Design the block that joins a ball nut to the carriage of a small machine tool. We need 2,000 a year, and the whole drive has to stay light.

Take the nut's axis and the rear face of its flange as datum. The barrel is 35.98 mm in diameter and reaches 41 mm from the flange; its end must stand proud, as it is the travel stop. The flange is 10 mm thick and has six 6.6 mm holes on a 47 mm circle, at 0, ±45, 135, 180 and 225 degrees from the horizontal, for M6 x 20 screws.

The carriage's pad lies 22 mm above the axis, and four M6 screws come down through it, 48 mm apart across the axis and 24 mm along it, the first pair 8 mm from the flange. The room is 70 mm wide and reaches 30 mm below the axis. Thrust is 3.9 kN both ways. Oil and chips fall on it.

The thrust acts on the axis and is taken 22 mm higher, so besides shear the carriage screws feel a tilting moment of 3900 × 0.022 = 86 N m. Over 24 mm, shared by two screws, that pulls 1.8 kN on each. M6 threads in aluminium carry this, so the block is 6061: sawn from an extrusion, milled, bored and tapped. Steel would weigh almost three times as much.

It is 40 mm long, which leaves 1 mm of barrel standing proud as the stop. The bore is 36 mm, machined in one setting with the flange face so that the two are square.

A width of 62 mm leaves 4 mm of metal outside the carriage threads. These pass the nearest flange threads with 1.4 mm between them. All ten holes are 14 mm deep, enough for 10 mm of screw. Below, the block ends 22 mm under the axis, and its two lower corners are cut off by 13 mm, as nothing there carries load.

The part in FreeCAD (millimetres):

```python
"""Nut housing."""

import math

import FreeCAD as App
import Part
from FreeCAD import Vector

EDGE = 0.5
BARREL_D = 36
FLANGE_PCD = 47
FLANGE_HOLES = (-45, 0, 45, 135, 180, 225)
BLOCK_W, BLOCK_H, BLOCK_L, BLOCK_CORNER = 62, 44, 40, 13
CARRIAGE_HOLES = (48, 24)  # M6
BLOCK_DRILL = 14  # depth of the M6 holes


def drilled(d, depth):
    """A blind hole with its drill point, down from z = 0."""
    down = Vector(0, 0, -1)
    hole = Part.makeCylinder(d / 2, depth, Vector(0, 0, 0), down)
    point = Part.makeCone(d / 2, 0, 0.18 * d, Vector(0, 0, -depth), down)
    return hole.fuse(point)


def block_outline():
    w, h, c = BLOCK_W / 2, BLOCK_H / 2, BLOCK_CORNER
    return [(-w, c - h), (c - w, -h), (w - c, -h), (w, c - h), (w, h), (-w, h)]


points = [Vector(x, y, 0) for x, y in block_outline()]
outline = Part.makePolygon(points + [points[0]])
block = Part.Face(outline).extrude(Vector(0, 0, BLOCK_L))
block = block.cut(Part.makeCylinder(BARREL_D / 2, BLOCK_L))
rims = [e for e in block.Edges if isinstance(e.Curve, Part.Circle)]
block = block.makeChamfer(EDGE, rims)

flange_hole = drilled(6, BLOCK_DRILL).rotated(Vector(0, 0, 0), Vector(1, 0, 0), 180)
for a in FLANGE_HOLES:
    x = FLANGE_PCD / 2 * math.cos(math.radians(a))
    y = FLANGE_PCD / 2 * math.sin(math.radians(a))
    block = block.cut(flange_hole.translated(Vector(x, y, 0)))

carriage_hole = drilled(6, BLOCK_DRILL).rotated(Vector(0, 0, 0), Vector(1, 0, 0), -90)
csk_r = 6 / 2 + EDGE
countersink = Part.makeCone(csk_r, 0, csk_r, Vector(0, 0, 0), Vector(0, -1, 0))
for x in (-CARRIAGE_HOLES[0] / 2, CARRIAGE_HOLES[0] / 2):
    for z in (-CARRIAGE_HOLES[1] / 2, CARRIAGE_HOLES[1] / 2):
        pos = Vector(x, BLOCK_H / 2, BLOCK_L / 2 + z)
        block = block.cut(carriage_hole.translated(pos))
        block = block.cut(countersink.translated(pos))

result = block
Part.show(result)
```
